- Base of the piston in a vacuum lifter: it takes the hook's pull and houses the valve's seat. Make 300 a year, light enough for a hand-carried tool. Heights are from its underside.
- Cylinder: bore 213 mm, flat floor.
- Sleeve above: bore 196 mm, foot at 8.5. It stands at 22 on eight places on a 168 mm circle, where M6 screws pull it down. A 190 x 3.5 O-ring seals it. A rolling diaphragm closes the gap between sleeve and cylinder.
- Spindle: its 70 mm collar rests at 29. With its washer it is 14 thick, and rises 31 to two steel stops, 116 mm outside, with eight M10 screws on 94 mm.
- Valve: a 38 mm rubber lip closes a 20 mm port at height 12. Air must reach it from above the piston with the collar raised. Grit comes too.
- Magnet, 15 x 5, in the underside, 95 mm off centre. It works a reed switch outside the cylinder.
- Load: 3.1 kN up at the stops, against 85 kPa of vacuum below.

The hook pulls at the middle and the vacuum holds back the whole underside, so this is a plate with a strong central cage. I sand-cast it in A356 and turn it. Aluminium is light and doesn't short-circuit the magnet's field. Epoxy closes its pores, and a leak test follows.

- **Cage:** 116 mm outside, 70.5 inside and 74 high, which is 29 + 14 + 31. At least 6 mm of metal stands on each side of the M10 threads.
- **Web:** 9 mm. Taken as a cantilever from the cage, it carries 2.1 kN at about 25 mm, roughly 10 MPa.
- **Airways:** two slots, 12 mm wide. Below the raised collar they leave 2 x 12 x 22 = 528 mm², more than the port's 314.
- **Seat:** it stands 3 mm above a gutter, into which grit falls.
- **Tie threads:** blind, because a through hole would leak.
- **Outside:** 211 mm, 1 mm clear of the bore all round.

The part in CadQuery (millimetres):

```python
"""Bottom piston."""

from math import radians, tan
import cadquery as cq

CORE = {3: 2.5, 4: 3.3, 5: 4.2, 6: 5, 10: 8.5}  # tap drills
DRAFT = 2
SLOPE = tan(radians(DRAFT))
REGISTER_PLAY = 0.15
PISTON_D, WEB_T, SKIRT_T, DECK_H, RIM_W = 211, 9, 8, 22, 9
SLEEVE_BORE = 196
TIE_PCD = 168
TIES = 8
TIE_BOSS = 16
TIE_THREAD = 13
CORD, GROOVE_W, GROOVE_DEEP = 3.5, 4.8, 2.8  # ISO 3601 static groove
SEAT_D, SEAT_H, PORT_D, WELL_D = 44, 12, 20, 58  # the valve's seat stands above a gutter, into which grit falls
LEDGE_H, CAGE_D, AIRWAY_W, AIRWAY_DEEP = 29, 116, 12, 36
STOP_PCD = 94
STOP_SCREWS = 8
STOP_THREAD = 20
MAGNET_D, MAGNET_T, MAGNET_PLAY, MAGNET_X = 15, 5, 0.2, -95  # on the reed switch's side, in line with the airways
GROOVE_H = (SKIRT_T + DECK_H) / 2
COLLAR_D = 70
COLLAR_T = 12
COLLAR_PLAY = 0.5
TAKE_UP = 31
PTFE_T = 2  # the collar turns on a PTFE washer, so that a slewing load doesn't wring the diaphragm
CAGE_H = LEDGE_H + COLLAR_T + PTFE_T + TAKE_UP
TIE_HOLES = (TIE_PCD / 2, 180 / TIES, 360, TIES)  # radius, first angle, sweep, count
STOP_HOLES = (STOP_PCD / 2, 180 / STOP_SCREWS, 360, STOP_SCREWS)


def section(corners):
    """A closed outline; a third number rounds that corner."""
    points = [c[:2] for c in corners]
    sketch = cq.Sketch().polygon(points + points[:1])
    for u, v, radius in (c for c in corners if len(c) == 3):
        sketch = sketch.vertices(cq.selectors.NearestToPointSelector((u, v, 0))).fillet(radius).reset()
    return sketch


def turned(corners):
    """The outline, revolved about the Z axis."""
    return cq.Workplane("XZ").placeSketch(section(corners)).revolve(360, (0, 0, 0), (0, 1, 0))


def around(part, holes, height=0):
    """Copies of the part on a bolt circle."""
    shape = part.val()
    return (
        cq.Workplane("XY", origin=(0, 0, height))
        .polarArray(*holes)
        .eachpoint(lambda loc: shape.moved(loc), True)
    )


def tapped_hole(m, thread):
    """A blind thread at its major diameter, downward from the origin, and the tap drill's run beyond it."""
    r, drilled = CORE[m] / 2, thread + 3 * (m - CORE[m])
    return turned([(0, 0), (m / 2, 0), (m / 2, -thread), (r, -thread), (r, -drilled), (0, -drilled - 0.6 * r)])


SPIGOT_R, GROOVE_R = (SLEEVE_BORE - REGISTER_PLAY) / 2, SLEEVE_BORE / 2 - GROOVE_DEEP
PISTON_SKIRT = [(PISTON_D / 2 - 1.5, 0), (PISTON_D / 2, 1.5), (PISTON_D / 2, SKIRT_T)]
PISTON_SPIGOT = [(SPIGOT_R, SKIRT_T), (SPIGOT_R, DECK_H - 1), (SPIGOT_R - 1, DECK_H)]
PISTON_DECK = [
    (SLEEVE_BORE / 2 - RIM_W, DECK_H),
    (SLEEVE_BORE / 2 - RIM_W - SLOPE * (DECK_H - WEB_T), WEB_T, 3),
    (CAGE_D / 2 + SLOPE * (CAGE_H - WEB_T), WEB_T, 5),
    (CAGE_D / 2, CAGE_H),
]
PISTON_GUIDE = [
    ((COLLAR_D + COLLAR_PLAY) / 2 + 1, CAGE_H),
    ((COLLAR_D + COLLAR_PLAY) / 2, CAGE_H - 1),
    ((COLLAR_D + COLLAR_PLAY) / 2, LEDGE_H),
]
PISTON_WELL = [
    (WELL_D / 2, LEDGE_H),
    (WELL_D / 2 - SLOPE * (LEDGE_H - WEB_T), WEB_T, 3),
    (SEAT_D / 2 + SLOPE * (SEAT_H - WEB_T), WEB_T, 2),
    (SEAT_D / 2, SEAT_H),
]
PISTON_PORT = [(PORT_D / 2, SEAT_H), (PORT_D / 2, 0)]


def piston_casting(corners):
    """The plate of that half section, with the bosses for the tie screws."""
    root = TIE_BOSS / 2 + SLOPE * (DECK_H - WEB_T)
    boss = turned([(0, SKIRT_T), (root + 5, SKIRT_T), (root, SKIRT_T + 0.5, 4), (TIE_BOSS / 2, DECK_H), (0, DECK_H)])
    return turned(corners).union(around(boss, TIE_HOLES))


tie, stop = tapped_hole(6, TIE_THREAD), tapped_hole(10, STOP_THREAD)
groove = (
    cq.Workplane("XZ")
    .center(GROOVE_R + CORD, GROOVE_H)
    .rect(2 * CORD, GROOVE_W)
    .revolve(360, (-GROOVE_R - CORD, 0, 0), (-GROOVE_R - CORD, 1, 0))
)
airway = cq.Workplane("XY", origin=(0, 0, CAGE_H - AIRWAY_DEEP)).box(
    PISTON_D, AIRWAY_W, AIRWAY_DEEP, centered=(True, True, False)
)
magnet = cq.Workplane("XY").center(MAGNET_X, 0).circle((MAGNET_D + MAGNET_PLAY) / 2).extrude(MAGNET_T + MAGNET_PLAY)

piston = (
    piston_casting(PISTON_SKIRT + PISTON_SPIGOT + PISTON_DECK + PISTON_GUIDE + PISTON_WELL + PISTON_PORT)
    .cut(groove)
    .cut(around(tie, TIE_HOLES, DECK_H))
    .cut(airway)
    .cut(around(stop, STOP_HOLES, CAGE_H))
    .cut(magnet)
)

result = piston
```
